The roll joint of a robot's forearm is driven by a 400 W motor through one spur pair; this is the motor's gear. Datum is the motor's flange face. The shaft is 14 mm, ground 0.02 over, with a shoulder at 8 mm, its end at 30 mm and a 5 mm key. The wheel has 63 teeth of module 1.25, 20° pressure angle, at 62.5 mm centres, and its teeth lie from 38 to 46 mm.

On the way there the gear passes two other wheels on the wheel's axis, 40.6 mm in radius, with the same 63 teeth of module 1.25. The motor must come out with its gear on, through a 50 mm bore.

It passes up to 2.1 N m at up to 5,100 rpm, in soft grease. We have no machine that grinds hardened teeth. 1,200 a year.

With 62.5 mm centres and 63 teeth on the wheel, the pinion has 37. Its tip circle is 48.75 mm and just slips through the 50 mm bore; one tooth more would not. On the way its teeth reach 24.4 + 40.6 - 62.5 = 2.5 mm into those of the two other wheels. As these have the same teeth, it slides through their gaps once each wheel is turned into line.

The odd feature is the reach. The wheel lies wholly beyond the shaft's end, so the teeth sit on the end of a hub 30 mm long. The hub is 25 mm thick, which passes the other wheels with more than 9 mm to spare and leaves 3.2 mm over the keyway. It can afford to overhang, as the tooth force is only 2.1 / 0.0231 = 91 N. An 8 mm face matches the wheel.

I turn and hob it from tempered 42CrMo4, grind the bore and skive the flanks from that bore. Nitriding outside gives the skin without warping the teeth.

The model, in CadQuery:

```python
"""Pinion 4. z = 0 is the hub side of the teeth, 38 mm from the motor's flange face; +z points away from the motor."""

import math
import cadquery as cq

KEY_SEAT = 2.3  # DIN 6885: depth in hub
module, teeth, width, bore, key, hub, hub_length = 1.25, 37, 8, 14, 5, 25, 30  # passes through its motor's pilot bore
lead = 0.3
BACKLASH = 0.02
PRESSURE_ANGLE = 20


def polar(radius, angle):
    return radius * math.cos(math.radians(angle)), radius * math.sin(math.radians(angle))


def flank_angle(module, teeth, radius, backlash=BACKLASH):
    """Half the angle that an involute tooth takes up at that radius."""
    pressure = math.radians(PRESSURE_ANGLE)
    rolled = math.acos(min(1, module * teeth / 2 * math.cos(pressure) / radius))
    return math.degrees((math.pi / 2 - backlash) / teeth + math.tan(pressure) - pressure - math.tan(rolled) + rolled)


m, z = module, teeth
root, tip = m * (z / 2 - 1.25), m * (z / 2 + 1)
start = m * z / 2 * math.cos(math.radians(PRESSURE_ANGLE))

profile = cq.Workplane("XY")
for k in range(z):
    rising, falling = (
        [polar(r, 360 * k / z + side * flank_angle(m, z, r)) for r in (root, start, (start + tip) / 2, tip)]
        for side in (-1, 1)
    )
    profile = profile.lineTo(*rising[0]) if k else profile.moveTo(*rising[0])
    profile = (
        profile.lineTo(*rising[1])
        .threePointArc(rising[2], rising[3])
        .lineTo(*falling[3])
        .threePointArc(falling[2], falling[1])
        .lineTo(*falling[0])
    )

# The teeth run from z = 0 to the width; a hub lies below them
part = profile.close().extrude(width).union(cq.Workplane("XY").circle(hub / 2).extrude(-hub_length))

# The bore, with a lead-in at both ends
inside = (
    cq.Workplane("XZ")
    .polyline([
        (0, -hub_length),
        (bore / 2 + lead, -hub_length),
        (bore / 2, -hub_length + lead),
        (bore / 2, width - lead),
        (bore / 2 + lead, width),
        (0, width),
    ])
    .close()
    .revolve(360, (0, 0, 0), (0, 1, 0))
)
keyway = cq.Workplane("XY").box(bore / 2 + KEY_SEAT, key, 200, centered=(False, True, True))

result = part.cut(inside).cut(keyway)
```
